Air at up to 0.46 m³/s enters a fan box through a 396 mm opening in its top, and this piece must lead it smoothly into the turning wheel and let little of it leak back. From the wheel's axis and the top sheet's upper face, there are eight M4 threads on a 430 mm circle, and the wheel's eye, 228.8 mm inside, ends 0.1 mm below that face; a wire finger guard is to be screwed on above with four M4 screws on a 282 mm circle. It may stand 45 mm high and reach 250 mm from the axis, as rivet heads stand on the top sheet from 254 mm out. The wheel may sit up to 0.5 mm off centre, the part is seen and wiped, it and the guard must be earthed through their screws, and 2,000 are needed a year at low cost.

In a 222 mm throat the air moves at 12 m/s, a dynamic pressure of 86 Pa. A sharp edge would waste about half of that, so the throat opens in a 20 mm bell radius.

The round shell is drawn in a press from a laser-cut ring of DC01 steel, 0.91 mm thick. This mild steel draws well and is cheap, and black powder coating protects it. A coat all over would cut the cone and the guard off from earth, so bare pads are masked round the screw holes on the upper side: 10 mm wide on the flange, as the 8 mm toothed washers there may sit 0.75 mm off centre and then need 9.5 mm, and 12 mm wide under the guard's eyes. Once the screws are tight, touch-up paint covers the steel that still shows, or it would rust. Holes are pierced after drawing, so they stay round and in place.

The throat's outside is 223.8 mm, which leaves a 2.5 mm running gap in the eye. It dips 4.9 mm into it, so leaking air has to turn back on itself. The flange's holes are 5.5 mm for M4 screws, and the 0.75 mm play lets the throat be centred on the wheel.

The cone rises 33 mm to a flat ring, where four clinch nuts hold the guard.

The model, in CadQuery:

```python
"""Inlet cone."""

import math

import cadquery as cq

SHEET = 0.91
HEAVY = 1.52
CLEAR = {3: 3.4, 4: 4.5, 5: 5.5, 6: 6.6}
CLINCH_HOLE = {3: 4.2, 4: 5.4, 5: 6.4, 6: 8.7}
CONE_D, CONE_FOOT_D, CONE_TOP_D, CONE_H, CONE_R, CONE_PCD, CONE_SCREWS = 459, 402, 308, 33, 4, 430, 8
THROAT_D, BELL_R, THROAT_Z = 222, 20, -5
GUARD_PCD = 282


def pierce(pcd, count, d, z=0, start=0):
    """A ring of cutters for holes through the sheet at height z."""
    return (
        cq.Workplane("XY", origin=(0, 0, z))
        .polarArray(pcd / 2, start, 360, count)
        .circle(d / 2)
        .extrude(2 * HEAVY, both=True)
    )


# Bend centres, in radius and height
SLOPE = math.atan2(CONE_H - SHEET, (CONE_FOOT_D - CONE_TOP_D) / 2)
SETBACK = CONE_R * math.tan(SLOPE / 2)
FOOT_X, FOOT_Z = CONE_FOOT_D / 2 + SETBACK, SHEET / 2 + CONE_R
TOP_X, TOP_Z = CONE_TOP_D / 2 - SETBACK, CONE_H - SHEET / 2 - CONE_R
BELL_X, BELL_Z = (THROAT_D + SHEET) / 2 + BELL_R, CONE_H - SHEET / 2 - BELL_R


def foot_end(r):
    """Where the foot bend runs into the slope."""
    return FOOT_X - r * math.sin(SLOPE), FOOT_Z - r * math.cos(SLOPE)


def top_end(r):
    """Where the slope runs into the top bend."""
    return TOP_X + r * math.sin(SLOPE), TOP_Z + r * math.cos(SLOPE)


INSIDE_R, OUTSIDE_R = CONE_R - SHEET / 2, CONE_R + SHEET / 2

cone = (
    cq.Workplane("XZ")
    # underside, from the rim to the throat
    .moveTo(CONE_D / 2, 0)
    .lineTo(FOOT_X, 0)
    .tangentArcPoint(foot_end(OUTSIDE_R), relative=False)
    .lineTo(*top_end(INSIDE_R))
    .tangentArcPoint((TOP_X, CONE_H - SHEET), relative=False)
    .lineTo(BELL_X, CONE_H - SHEET)
    .tangentArcPoint((THROAT_D / 2 + SHEET, BELL_Z), relative=False)
    .lineTo(THROAT_D / 2 + SHEET, THROAT_Z)
    # upper side, back to the rim
    .lineTo(THROAT_D / 2, THROAT_Z)
    .lineTo(THROAT_D / 2, BELL_Z)
    .tangentArcPoint((BELL_X, CONE_H), relative=False)
    .lineTo(TOP_X, CONE_H)
    .tangentArcPoint(top_end(OUTSIDE_R), relative=False)
    .lineTo(*foot_end(INSIDE_R))
    .tangentArcPoint((FOOT_X, SHEET), relative=False)
    .lineTo(CONE_D / 2, SHEET)
    .close()
    .revolve(360, (0, 0), (0, 1))
    # the play lets the bell mouth be centred in the shroud
    .cut(pierce(CONE_PCD, CONE_SCREWS, CLEAR[5], SHEET))
    .cut(pierce(GUARD_PCD, 4, CLINCH_HOLE[4], CONE_H, 45))
)

# Powder-coated, but for bare earthing pads on the upper side: 10 wide round the flange's holes, 12 round the guard's
result = cone
```
